Design the driven gear on the screw spindle of a small electric gripper. The motor is to turn the spindle at half its own speed.

- Pinion on the motor: 20 teeth, module 0.8, 20 degrees. Its teeth lie 0.5 to 4.5 mm from the spindle bearing's face.
- Centre distance: 24 mm.
- Spindle: a ground seat 5.03 mm in diameter, 4.5 mm long, between the bearing's face and a 6 mm shoulder.
- Bearing: the inner ring is 6.9 mm across at its face. The outer ring stands still and must not be touched.
- Load: 71 N mm at full grip, up to 2,400 rpm, in both directions.
- Room round the spindle: 38 mm across, up to the nearest corners of the motor bridge's legs.
- The gear must not slip, and there is no space for a key.
- Four a year, in a case that is open below along a 17 mm slot for the jaws.

Half speed from a 20-tooth pinion means 40 teeth; at module 0.8 that gives (20 + 40) x 0.8 / 2 = 24 mm, the given centre distance. The tips reach 33.6 mm, inside the room.

The load is small: 71 / 16 = 4.4 N at the teeth. A 4 mm face in C45 carries that easily, and it matches the pinion's teeth. The blank is turned and reamed in one chucking, so bore and rim run true, then parted off and hobbed. The teeth are thinned by 0.06 mm for backlash, since the drive reverses at every grip. Damp can reach the wheel through the case's slot, so it is blackened and its teeth are greased.

With no space for a key, the 5 mm bore is pressed on the 5.03 mm seat. A hub 0.5 mm long and 6.8 mm across bears on the bearing's inner ring only. It sets the gear's place and keeps its web off the outer ring. Hub and teeth together fill the 4.5 mm seat.

The part in CadQuery (millimetres):

```python
"""Spindle wheel. Its hub bears on the bearing's inner ring, at z = -0.5; the teeth run from z = 0 to 4, away from the bearing."""

from math import acos, cos, pi, radians, sin, tan
import cadquery as cq

BEARINGS = {"6803": (17, 26, 5), "6801": (12, 21, 5), "685": (5, 11, 5)}
GEAR_MODULE = 0.8
WHEEL_TEETH = 40
GEAR_W = 4
BACKLASH = 0.06
WHEEL_HUB = (6.8, 0.5)


def gear_outline(teeth):
    """Involute teeth at 20 degrees, the first on +x."""
    pitch_r = GEAR_MODULE * teeth / 2
    base_r, tip_r, root_r = pitch_r * cos(radians(20)), pitch_r + GEAR_MODULE, pitch_r - 1.25 * GEAR_MODULE
    involute = lambda r: tan(acos(min(base_r / r, 1))) - acos(min(base_r / r, 1))
    half = lambda r: pi / (2 * teeth) - BACKLASH / (2 * pitch_r) + involute(pitch_r) - involute(r)
    at = lambda r, angle: (r * cos(angle), r * sin(angle))
    outline = cq.Workplane("XY").moveTo(*at(root_r, -half(root_r)))
    for k in range(teeth):
        mid, step = 2 * pi * k / teeth, 2 * pi / teeth
        rise, fall = [[at(r, mid + side * half(r)) for r in (root_r, pitch_r, tip_r)] for side in (-1, 1)]
        outline = outline.threePointArc(rise[1], rise[2]).lineTo(*fall[2]).threePointArc(fall[1], fall[0])
        if k < teeth - 1:
            outline = outline.lineTo(*at(root_r, mid + step - half(root_r)))
    return outline.close()


teeth = WHEEL_TEETH
bore = BEARINGS["685"][0]
hub = WHEEL_HUB

result = (
    gear_outline(teeth)
    .extrude(GEAR_W)
    .faces("<Z")
    .workplane(origin=(0, 0, 0))
    .circle(hub[0] / 2)
    .extrude(hub[1])
    .faces("<Z")
    .workplane(origin=(0, 0, 0))
    .hole(bore)
)
```
